Inside a robot's chest, a shelf ties the tops of both shoulder joints to the frame and carries the neck. Take heights from the shoulder line, depths forward from the chest's back plate and widths from the mid-plane. Each shoulder turns in a 17 x 30 x 7 mm ball bearing, upright at ±100, 94.1 forward, between heights 49 and 56. With the arm held out, each bearing pushes sideways with 1 kN. The shoulder's cover turns below, up to height 43. The back plate has M5 clearance holes at ±60 and ±110, height 53. A central web ends at height 48, with M5 threads 14.1, 69.1 and 129.1 forward. The neck post has M5 threads at 48 to one side, 76.1 and 108.1 forward. A microphone array needs M3 threads at ±24, 42.1 forward, and the head's cables, up to 4 mm thick, must pass upward beside the neck. Indoor use, 300 a year.

The 1 kN acts in the plane of the shelf, where even a thin plate is stiff. Thickness follows from the details instead. At 10 mm it holds a bearing seat 8 mm deep with a 2 mm lip above, and M5 threads in its rear edge with 2.5 mm on each side.

I mill it from 6061, so that both seats are bored in one set-up and the shoulders stand parallel. The seats are 29.98 mm, a light press for the bearings' outer rings, and open downward. At 1 kN the seat sees 1,000 / (30 × 7) = 4.8 MPa. The plate ends in rounded corners that leave 7 mm of metal outside each bearing.

The underside rests on the web at height 48, which leaves 5 mm over the turning shoulder covers. The web's screws go in from above and are sunk 5.5 mm. The neck post is screwed from below. A 20 mm hole lets the head's cables up.

CAD program (FreeCAD, mm):

```python
"""Upper shelf. Its underside, at height 48, is z = 0; y runs to the rear, and the back plate's front face is at y = 24.06."""

import math
import FreeCAD as App
import Part
from FreeCAD import Vector


def grid(us, vs):
    return [(u, v) for u in us for v in vs]


def both(v, about=0):
    return (about - v, about + v)


def mirrored(half):
    """An outline from its right half, which runs upward."""
    return [*half, *[(-p[0], *p[1:]) for p in reversed(half) if p[0]]]


SHOULDER_Y = -70  # shoulder line
A1_X = 100  # inner shoulder axis
LEAD_IN = 0.5  # chamfer at the mouth of a milled seat
CLEAR = {2.5: 2.7, 3: 3.4, 4: 4.5, 5: 5.5, 6: 6.6, 8: 9}  # clearance holes
PRESS = 0.02
YOKE_BEARING = (17, 30, 7)  # 6903
CHEST_BACK = 32
BACK_PLATE = 7.94
UPPER_SHELF = 10
FRAME_FRONT, WEB_FRONT = CHEST_BACK - BACK_PLATE, -120
SHELF_SCREWS_X = (-110, -60, 60, 110)
WEB_SCREWS_Y = (-105, -45, 10)
NECK_Y = -68
PITCH_FACE = 43
NECK_POST = 10
POST_SCREWS_Y = both(16, NECK_Y)
MICROPHONE_Y = -2


def outline(corners):
    """A face through corners (x, y) or (x, y, radius)."""
    points, bends = [Vector(c[0], c[1], 0) for c in corners], []
    for k, (corner, p) in enumerate(zip(corners, points)):
        r = corner[2] if len(corner) > 2 else 0
        if not r:
            bends.append((p,))
            continue
        back = (points[k - 1] - p).normalize()
        on = (points[(k + 1) % len(points)] - p).normalize()
        half = back.getAngle(on) / 2
        middle = (back + on).normalize()
        bends.append((p + back * (r / math.tan(half)), p + middle * (r / math.sin(half) - r), p + on * (r / math.tan(half))))
    edges = []
    for bend, following in zip(bends, bends[1:] + bends[:1]):
        if len(bend) == 3:
            edges.append(Part.Arc(*bend).toShape())
        if (following[0] - bend[-1]).Length > 1e-6:
            edges.append(Part.LineSegment(bend[-1], following[0]).toShape())
    return Part.Face(Part.Wire(edges))


def holes(axis, a, b, d, spots):
    """Cylinders along an axis from a to b, at (x, z) along y or (x, y) along z."""
    if axis == "y":
        return [Part.makeCylinder(d / 2, b - a, Vector(u, a, v), Vector(0, 1, 0)) for u, v in spots]
    return [Part.makeCylinder(d / 2, b - a, Vector(u, v, a)) for u, v in spots]


def seats(spots, d, depth):
    """Fitting bores up from the underside, each with a lead-in at its mouth."""
    corners = [(0, 0), (d / 2 + LEAD_IN, 0), (d / 2, LEAD_IN), (d / 2, depth), (0, depth), (0, 0)]
    profile = Part.Face(Part.makePolygon([Vector(r, 0, z) for r, z in corners]))
    tool = profile.revolve(Vector(0, 0, 0), Vector(0, 0, 1), 360)
    return [tool.translated(Vector(x, y, 0)) for x, y in spots]


def shelf(thickness, half, round_end):
    plate = outline(mirrored([
        (45, WEB_FRONT, 10),
        (60, SHOULDER_Y - round_end, 20),
        (half, SHOULDER_Y - round_end, round_end - 1),
        (half, FRAME_FRONT),
    ])).extrude(Vector(0, 0, thickness))
    plate = plate.cut(holes("z", 0, thickness, CLEAR[5], grid([0], WEB_SCREWS_Y)))
    return plate.cut(holes("y", FRAME_FRONT - 15, FRAME_FRONT, 5, grid(SHELF_SCREWS_X, [thickness / 2])))


plate = shelf(UPPER_SHELF, A1_X + 22, 22)
plate = plate.cut(holes("z", 0, UPPER_SHELF, YOKE_BEARING[1] - 3, grid(both(A1_X), [SHOULDER_Y])))
plate = plate.cut(seats(grid(both(A1_X), [SHOULDER_Y]), YOKE_BEARING[1] - PRESS, YOKE_BEARING[2] + 1))
plate = plate.cut(holes("z", 0, UPPER_SHELF, CLEAR[5], grid([PITCH_FACE + NECK_POST / 2], POST_SCREWS_Y)))
plate = plate.cut(holes("z", UPPER_SHELF - 5.5, UPPER_SHELF, 9.5, grid([0], WEB_SCREWS_Y)))
plate = plate.cut(holes("z", 0, UPPER_SHELF, 3, grid(both(24), [MICROPHONE_Y - 16])))
plate = plate.cut(holes("z", 0, UPPER_SHELF, 20, [(-52, -40)]))  # cable way

result = plate.removeSplitter()
Part.show(result)
```
